A robot's right elbow needs a bracket that carries the elbow drive and holds the forearm. Datum: elbow axis, on the forearm's centre line.

- Elbow drive: lies across the arm, 72 mm body, output facing outboard. The body's shoulder seats 26 outboard; a 58 mm nose with 0.05 play passes on to 34. Eight M3 on a 66 mm circle. The upper arm starts 35 outboard.
- Forearm drive: output face 46 below the datum, facing up. Pilot 36 × 1.5 mm; four M4 and three 4 mm dowels on a 22 mm circle.
- The forearm's lead leaves that drive's centre toward the rear and needs a tie.
- Elbow peak torque 119 N m, reversing; 7.5 kg held 364 below the forearm drive's face.
- No rattle at the elbow when the load reverses.
- 100 a year.

The elbow drive's body reaches 36 mm below its axis and the forearm starts at 46, so floor and screw heads share 10 mm. A 7 mm floor with low button heads of 2.2 mm leaves 0.8 mm under the drive.

That thin floor is the critical section. Beside the M4 screws, the pilot thins half of its 50 mm width to 5.5 mm. At peak the elbow twists it: 119 N m × 7 mm / 3750 mm⁴ is about 220 MPa of shear. 7075-T6 yields only at 290 MPa, but the peak reverses, and the alloy bears no more than some 90 MPa of reversing shear for good: a floor of it would crack in time. The bracket is therefore of 42CrMo4, hardened and tempered to 1200 MPa, which bears some 300 MPa. It weighs 245 g, against 88 g in the alloy, and is blackened and oiled against rust. The payload held sideways bends the floor to 27 N m / 288 mm³, or 93 MPa.

The upright plate is 8 mm thick, rounded to 37.5 mm about the drive and narrowing to 50 mm at the floor. Its M3 heads are sunk, because the upper arm passes 1 mm away. Three M4 set screws in its front edge press on the drive's nose and take up the 0.05 mm of play.

A 7 mm slot lets the lead out to the rear, beside a tie hole. The bracket is milled from one block on a five-axis machine, which also reaches the three set screws. It is roughed out 1 mm oversize before it is hardened, because walls of 10 mm harden through and the whole block might not. Finishing takes two set-ups, and the first cuts both seats, so they stay square to each other.

The model, in OpenSCAD:

```openscad
// Right elbow bracket, of 42CrMo4 hardened and tempered to 1200 MPa. The elbow axis runs along x at z = 1150; outboard is -x and the rear +y. It is drawn as the left one, then mirrored.

$fn = 96;
eps = 0.01;

ELBOW_Z = 1150;
FOREARM_Z = 1104;
ELBOW_FACE = 35;

// Screws: clearance and counterbore diameters
CLEAR_3 = 3.4;
CLEAR_4 = 4.5;
COUNTERBORE_3 = 6.2;

// The small drive
PILOT = 1.5;
band = 72;
nose = 58;
plate = 8;
flange = 36;
mount_circle = 66;
mount_angles = [15, 75];
mount_screw = 3;
output_circle = 22;
screw_angles = [60, 140];
dowel = 4;
dowel_angles = [100, 180, 260];
way = 7;
collar = band / 2 + 1.5;  // the least radius of a link round it
mount_seat = -1.2 - mount_screw;
TIE_HOLE = 3.5;

// The bracket
width = 50;
thick = 7;
reach = 30;
tie_at = [20.5, -8];
face = ELBOW_FACE - 1;

module hole(d, a, b) {
    translate([0, 0, a]) cylinder(d = d, h = b - a);
}

module slot(a, b, width) {
    hull() {
        translate(a) circle(d = width);
        translate(b) circle(d = width);
    }
}

// In a link that carries a drive: the bore for its nose, and its screws.
module housing_seat() {
    hole(nose, -1 - plate - eps, -1 + eps);
    for (quarter = [0 : 90 : 270], a = mount_angles)
        rotate(quarter + a) translate([mount_circle / 2, 0]) {
            hole(CLEAR_3, -1 - plate - eps, -1 + eps);
            hole(COUNTERBORE_3, mount_seat, -1 + eps);
        }
}

// In a link that a drive turns: pilot, screws, dowel, and the cable's way out to reach.
// Beside the way, a hole at tie_at takes a cable tie, which lies sunk toward the drive.
module output_seat() {
    hole(flange, -eps, PILOT);
    for (s = [1, -1], a = screw_angles)
        rotate(s * a) translate([output_circle / 2, 0])
            hole(CLEAR_4, -eps, thick + eps);
    for (a = dowel_angles)
        rotate(a) translate([output_circle / 2, 0])
            hole(dowel + 0.02, -eps, thick + eps);
    translate([0, 0, -eps]) linear_extrude(thick + 2 * eps)
        slot([0, 0], [reach, 0], way);
    translate(tie_at) hole(TIE_HOLE, -eps, thick + eps);
    translate([0, 0, -eps]) linear_extrude(PILOT + eps)
        slot([tie_at[0], 0], tie_at, 6.6);
}

// They take up the play of the drive's nose.
module elbow_set_screws() {
    for (angle = [135, 165, 195])
        translate([ELBOW_FACE - 5, 0, ELBOW_Z])
            rotate([angle, 0, 0]) rotate([-90, 0, 0])
                hole(4, 20, 40);
}

module left_elbow_bracket() {
    difference() {
        union() {
            translate([face - plate, 0, 0]) rotate([90, 0, 90])
                linear_extrude(plate) hull() {
                    translate([0, ELBOW_Z]) circle(collar);
                    polygon([[-width / 2, FOREARM_Z], [width / 2, FOREARM_Z], [0, ELBOW_Z]]);
                }
            translate([0, 0, FOREARM_Z])
                linear_extrude(thick) hull() {
                    circle(d = width);
                    translate([0, -width / 2]) square([face, width]);
                }
        }
        translate([ELBOW_FACE, 0, ELBOW_Z]) rotate([90, 0, 90]) rotate(-45)
            housing_seat();
        translate([0, 0, FOREARM_Z]) rotate(90)
            output_seat();
        elbow_set_screws();
    }
}

mirror([1, 0, 0]) left_elbow_bracket();
```
